- **Purpose:** carry one guide roller of a small carriage and move it up to 0.5 mm towards or away from its rod, to take out play.
- **Carriage:** 10.1 mm thick, bore 8.0, with a well from above 12.5 in diameter and 3.8 deep. A plate covers it, and nothing may touch that plate.
- **Roller:** bore 5, inner ring 9.75 long, under a loose spacer 13 in diameter and 2 thick that lies on the carriage's underside. A thin M5 nut, 2.5 high, goes below it.
- **Setting:** from above with a hexagon key, then locked by the roller's nut alone.
- **Room:** at most 17 mm below the carriage's underside.
- **Load:** 45 N along the axis, at the roller's groove 10.25 mm out.
- **Quantity:** 800 a year, for dry rooms.

Turning the stud has to shift the roller, so the journal stands 0.5 mm off the pilot's axis. The stud is turned from 303 bar, with the journal cut in jaws that are bored off centre.

The pilot is 7.97 mm and turns freely in the 8.0 bore. A head 12 x 3.5 rests in the well and stays 0.3 mm below the plate. The pilot stops 0.3 mm inside the bore. The nut therefore pulls roller, spacer and carriage together against the head, and that grip locks the setting.

A 4 mm hexagon socket, 3 deep, is broached over a drilled hole that gives the chips room.

The journal is 4.99 mm and carries 45 x 10.25 = 460 N mm, about 38 MPa. Its thread relief lies within the roller, so the nut reaches the inner ring. The tip ends 15.25 mm below the carriage.

CAD program (CadQuery, mm):

```python
"""Eccentric stud. It drops in from above, and is turned by a key in its head. The roller's nut then clamps the slider between head and spacer."""

import math

import cadquery as cq

LEAD_IN = 0.5
ROD_Z = 43
SLIP = 0.02
PLATE_Z = 60
STUD_D = 8
STUD_COLLAR = 2
STUD_SHORT = 0.3
STUD_OUT = 3.5
ECCENTRIC = 0.5
ECCENTRIC_HEAD_D = 12
ECCENTRIC_HEAD = 3.5
KEY = 4
KEY_DEEP = 3
KEY_PILOT_D = 4.1
KEY_PILOT_DEEP = 4.5
ROLLER_BORE = 5
ROLLER_HUB_B = 9.75
SLIDER_Z = ROD_Z + ROLLER_HUB_B / 2 + STUD_COLLAR


def turned(*outline):
    """A round piece about Z, from its half section (radius, z)."""
    return cq.Workplane("XZ").polyline(outline).close().revolve(360, (0, 0), (0, 1))


def drilled(d, depth):
    """A blind hole below z = 0 that ends in the drill's point."""
    return turned((0, 0), (d / 2, 0), (d / 2, -depth), (0, -depth - 0.3 * d))


STUD_PILOT_L = PLATE_Z - SLIDER_Z - STUD_SHORT
STUD_RELIEF_D, STUD_RELIEF_L, STUD_UNDER = 3.8, 1.5, 0.5  # the thread ends so far inside the roller
ECCENTRIC_PILOT = STUD_D - 1.5 * SLIP
JOURNAL_D = ROLLER_BORE - SLIP / 2
STUD_TIP = -STUD_COLLAR - ROLLER_HUB_B - STUD_OUT


def journal(top):
    """A stud from top down, through the roller and its nut. The slider's underside is z = 0."""
    relief = STUD_TIP + STUD_OUT + STUD_UNDER
    return turned((0, top), (JOURNAL_D / 2, top), (JOURNAL_D / 2, relief + STUD_RELIEF_L), (STUD_RELIEF_D / 2, relief + STUD_RELIEF_L),
                  (STUD_RELIEF_D / 2, relief), (5 / 2, relief), (5 / 2, STUD_TIP + LEAD_IN), (5 / 2 - LEAD_IN, STUD_TIP), (0, STUD_TIP))


def key_socket(z, key, depth):
    """A hexagon socket, key across flats, from z down."""
    return cq.Workplane("XY", origin=(0, 0, z)).polygon(6, key / math.cos(math.pi / 6)).extrude(-depth)


seat, pilot, head = STUD_PILOT_L - ECCENTRIC_HEAD, ECCENTRIC_PILOT / 2, ECCENTRIC_HEAD_D / 2
stud = (
    turned((0, STUD_SHORT), (pilot - LEAD_IN, STUD_SHORT), (pilot, STUD_SHORT + LEAD_IN), (pilot, seat), (head, seat), (head, STUD_PILOT_L), (0, STUD_PILOT_L))
    .union(journal(STUD_SHORT).translate((ECCENTRIC, 0, 0)))
    .cut(drilled(KEY_PILOT_D, KEY_PILOT_DEEP).translate((0, 0, STUD_PILOT_L)))
    .cut(key_socket(STUD_PILOT_L, KEY, KEY_DEEP))
)

result = stud
```
